- Floor of a suction gripper's vacuum chamber; it holds the check valves that feed the foam cells glued below.
- Chamber body: 176 × 446 mm, open underneath between two lands whose inner edges are 128 mm apart. A 1 mm gasket lies between.
- M4 threads in the lands at x ±70, y −200 to 200 in steps of 100, from the middle. No head may stand out into the foam.
- 42 push-in valves, 6 mm shank, flange 8 × 1 mm: x −56, 0 and 56; 14 rows, 30 mm apart. Vacuum draws them up onto their flanges; they must not leak.
- One flat gasket at each end seals on body and plate together, so both must end flush within 0.1 mm.
- Up to 75 kPa presses it upward. Light weight matters. 300 a year.

With all valves shut, 75 kPa bends the plate across the 128 mm opening. At 5 mm thick, 5052 aluminium sees about 46 MPa between the middle row's holes and bows about 0.4 mm. At 3 mm it would bow 1.7 mm and work the gasket and the glued foam.

Laser cutting is the cheap way to the blank, but it can't hold the ends flush within 0.1 mm. So the blank is cut over size, and its outline of 176 × 446 mm is milled in the same set-up as the ten countersinks. The countersunk M4 screws then locate the plate on the body, and their heads stay clear of the foam.

The 42 valve seats are reamed to 6 mm after painting, because paint in the holes would narrow them and spoil the valves' grip.

The part in OpenSCAD (millimetres):

```openscad
// Valve plate.

$fn = 48;
eps = 0.01;

CLEAR_4 = 4.5;
COUNTERSINK = 9.2;

BODY = [176, 446];
CORNER_R = 1;
VALVE_PLATE = 5;
LAND_X = 70;
CHECK_VALVE = [6, 8, 1]; // seat, flange and its height. Its ball shuts a cell that the carton leaves open, to 0.4 l/min

module centred(size, r) {
    offset(r = r)
        square([size[0] - 2 * r, size[1] - 2 * r], center = true);
}

module cells() {
    for (x = [-56, 0, 56], k = [0 : 13])
        translate([x, 30 * (k - 6.5)])
            circle(d = CHECK_VALVE[0]);
}

module valve_plate_shape() {
    difference() {
        centred(BODY, CORNER_R);
        cells();
    }
}

// Through hole with a 90 degree countersink in the underside
module countersunk_hole(d, cone, thickness) {
    rotate_extrude()
        polygon([
            [0, -eps],
            [cone / 2 + eps, -eps],
            [d / 2, (cone - d) / 2],
            [d / 2, thickness + eps],
            [0, thickness + eps]
        ]);
}

difference() {
    linear_extrude(VALVE_PLATE)
        valve_plate_shape();

    // valve points
    for (x = [-LAND_X, LAND_X], y = [-200 : 100 : 200])
        translate([x, y, 0])
            countersunk_hole(CLEAR_4, COUNTERSINK, VALVE_PLATE);
}
```
